Inside a fan tray, one piece carries the fan and the backflow shutter, and joins the front cover to the box behind it. Datum: the fan's seat, on its centre line; "ahead" means towards the cover.

- Fan: 172 mm, 0.82 kg, 148 mm throat, M4 screws on a 162 mm circle at 45°. Hardly any air may pass round it.
- Shutter: six M3 posts, 4.2 mm shank, at (0, ±86.5) and (±100.5, ±57).
- Box inside: 230.2 x 197.2 mm. The cover has 0.2 mm more a side. Their seam is 20.5 mm ahead.
- M3 cover screws 30.2 mm ahead: top x = ±73 and ±106, bottom x = ±73, sides z = ±52.
- M3 box screws 14.2 mm ahead: top and bottom x = ±99, sides z = 0.
- Lid: 3 mm pegs at x = ±82, 9.7 mm ahead; side flanges hang 14 mm down inside the walls.
- Floor: side flanges stand 11.8 mm up inside the walls.
- A lead with a 6.2 x 3.2 mm plug passes near (105, 76) and is tied near (82, 76).
- 4,000 a year.

The seam decides the shape. Cover and box meet 20.5 mm ahead of the fan, so I fold all four edges forward into flanges 35.7 mm deep. They pass under the seam and take the screws of both sides. Sixteen 4.2 mm holes hold M3 clinch nuts, and the flanges end 5.5 mm beyond the cover's row.

The material is 1.2 mm zinc-coated DX51D, turret punched and folded. The side flanges are 169.6 mm high and stop 1 mm short of the lid's flanges and 3.2 mm short of the floor's. Two 3.4 mm holes in the top flange receive the lid's pegs.

The opening is 148 mm, equal to the fan's throat, so the sheet neither blocks the flow nor leaves a gap at the fan's rim. Four 5.4 mm holes take M4 clinch nuts, and six of 4.2 mm take the shutter's posts. A 10 mm hole with a grommet passes the plug, and a 4.8 mm hole takes a push-in tie.

The part in CadQuery (millimetres):

```python
"""Fan plate. A pan whose flanges bridge the seam between cover and box.
The origin lies on the fan's centre line at the cover's front face, 46.7 mm ahead of the fan's seat: x to the right seen from ahead, y to the rear, z up."""

import math
import cadquery as cq

W = 233
H = 200
T, R = 1.2, 1.2  # sheet and inside bend radius
BEND = T + R
FIT = 0.2  # the cover's play on the fan plate, a side: its rims are free at the corners, and their screws spring them shut
BOX_W, BOX_H = W - 2 * FIT, H - 2 * FIT
LID_FLANGE = 14
FAN_THROAT = 148
FAN_PCD = 162
PLATE_Y, PLATE_LIP, PLATE_OPENING = 45.5, 11, FAN_THROAT
PLATE_SIDE_Z = BOX_H / 2 - LID_FLANGE - 1
FAN_Y = PLATE_Y + T
FAN_BOLTS = [(sx * FAN_PCD / 2 / math.sqrt(2), sz * FAN_PCD / 2 / math.sqrt(2)) for sx in (-1, 1) for sz in (-1, 1)]
FAN_NUT_HOLE = 5.4
GROMMET = (105, 76)
GROMMET_HOLE = 10
TIE = (82, 76)
TIE_HOLE = 4.8
FRAME_BOLTS = [(0, 86.5), (0, -86.5), *((sx * 100.5, sz * 57) for sx in (-1, 1) for sz in (-1, 1))]
M3_CLEAR = 3.4
POST_D = 4.2
CLINCH_HOLE = 4.2
RIM_SCREW_Y = 16.5
PLATE_SCREW_Y = 32.5
RIM_SCREW_X, CORNER_SCREW_X, RIM_SCREW_Z, PLATE_SCREW_X = 73, 106, 52, 99
PEG_X = 82
PEG_Y = 37

BOTH = (-1, 1)
LEVEL_SEATS = [(s * sx, y) for sx, y in ((RIM_SCREW_X, RIM_SCREW_Y), (PLATE_SCREW_X, PLATE_SCREW_Y)) for s in BOTH]
CORNER_SEATS = [(s * CORNER_SCREW_X, RIM_SCREW_Y) for s in BOTH]
PEG_SEATS = [(s * PEG_X, PEG_Y) for s in BOTH]
SIDE_SEATS = [(-RIM_SCREW_Z, RIM_SCREW_Y), (RIM_SCREW_Z, RIM_SCREW_Y), (0, PLATE_SCREW_Y)]
PLATE_HOLES = [(PLATE_OPENING, [(0, 0)]), (FAN_NUT_HOLE, FAN_BOLTS), (POST_D, FRAME_BOLTS), (GROMMET_HOLE, [GROMMET]), (TIE_HOLE, [TIE])]


def channel(plane, half, width):
    """The flat with a bend and a leg at either end. half: from the middle to the outside of a leg."""
    return (
        cq.Workplane(plane)
        .moveTo(-half, PLATE_LIP)
        .vLineTo(FAN_Y - BEND)
        .tangentArcPoint((BEND, BEND))
        .hLineTo(half - BEND)
        .tangentArcPoint((BEND, -BEND))
        .vLineTo(PLATE_LIP)
        .hLine(-T)
        .vLineTo(FAN_Y - BEND)
        .tangentArcPoint((-R, R))
        .hLineTo(BEND - half)
        .tangentArcPoint((-R, -R))
        .vLineTo(PLATE_LIP)
        .close()
        .extrude(width / 2, both=True)
    )


x, z = BOX_W / 2 - T, BOX_H / 2 - T
plate = channel("ZY", z, 2 * (x - BEND)).union(channel("XY", x, 2 * PLATE_SIDE_Z))

# the flat
front = cq.Workplane("XZ", origin=(0, PLATE_Y, 0))
for d, places in PLATE_HOLES:
    plate = plate.copyWorkplane(front).pushPoints(places).hole(d, T)

# the legs: top and floor, the top alone, both sides
top = cq.Workplane("XY", origin=(0, 0, z))
left = cq.Workplane("ZY", origin=(-x, 0, 0))
plate = plate.copyWorkplane(top).pushPoints(LEVEL_SEATS).hole(CLINCH_HOLE)
plate = plate.copyWorkplane(top).pushPoints(CORNER_SEATS).hole(CLINCH_HOLE, T)
plate = plate.copyWorkplane(top).pushPoints(PEG_SEATS).hole(M3_CLEAR, T)
plate = plate.copyWorkplane(left).pushPoints(SIDE_SEATS).hole(CLINCH_HOLE)

result = plate
```
